A bright chrome valve handle has a hole in its round hub, of 15.7 mm radius, through which an M4 set screw is reached, and this part closes the hole and hides it. Measured inward from the hub's surface, the hole is 4.9 mm across and plain for 3.7 mm, with a countersink about 5.5 mm wide at its mouth, and the screw's end lies 3.9 mm down. It has to stay in by itself through wet hands and cleaning, yet come out when the handle must be removed; one goes on each of 100,000 valves a year.

Plating-grade ABS can be moulded in a simple two-plate tool and chromed to match the handle.

The head is 8.4 mm across and 1.8 mm high, so it covers the countersink, and its edge is rounded by 0.7 mm. Its flat underside meets a round hub, which leaves a gap of about 0.6 mm at two sides; a fingernail or thin blade can lift it there.

The shank is 5 mm in a 4.9 mm hole. A solid peg would be stiff at that interference, so it has a 2.4 mm core hole and eight flutes 0.3 mm deep, leaving ribs that give. A 0.4 mm lead-in starts it. At 3.4 mm long it stops 0.5 mm short of the screw.

The 0.1 mm interference is close to the scatter of moulding and plating, so the fit has to be checked on first parts.

The model, in FreeCAD:

```python
"""Screw plug."""

import FreeCAD as App
import Part
from FreeCAD import Vector

EASE = 0.4  # chamfers and small clearances
PLUG_D, PLUG_H, PLUG_R = 8.4, 1.8, 0.7
PLUG_SHANK = 5
PLUG_CORE = 2.4
PLUG_L = 3.4
FLUTES, FLUTE_R, FLUTE_DEPTH = 8, 0.7, 0.3

r, shank, core = PLUG_D / 2, PLUG_SHANK / 2, PLUG_CORE / 2
origin, axis = Vector(0, 0, 0), Vector(0, 0, 1)

# Head, and a hollow shank with a lead-in
points = [(0, PLUG_H), (r, PLUG_H), (r, 0), (shank, 0), (shank, 2 * EASE - PLUG_L), (shank - EASE, -PLUG_L),
          (core, -PLUG_L), (core, 0), (0, 0), (0, PLUG_H)]
profile = Part.Face(Part.makePolygon([Vector(x, 0, z) for x, z in points]))
plug = profile.revolve(origin, axis, 360)
rim = [e for e in plug.Edges if e.BoundBox.ZMin > PLUG_H - 0.01]
plug = plug.makeFillet(PLUG_R, rim)

# Flutes leave ribs that give as the plug is pushed in
flute = Part.makeCylinder(FLUTE_R, PLUG_L, Vector(shank + FLUTE_R - FLUTE_DEPTH, 0, -PLUG_L))
flutes = [flute.rotated(origin, axis, i * 360 / FLUTES) for i in range(FLUTES)]

result = plug.cut(flutes).removeSplitter()
Part.show(result)
```
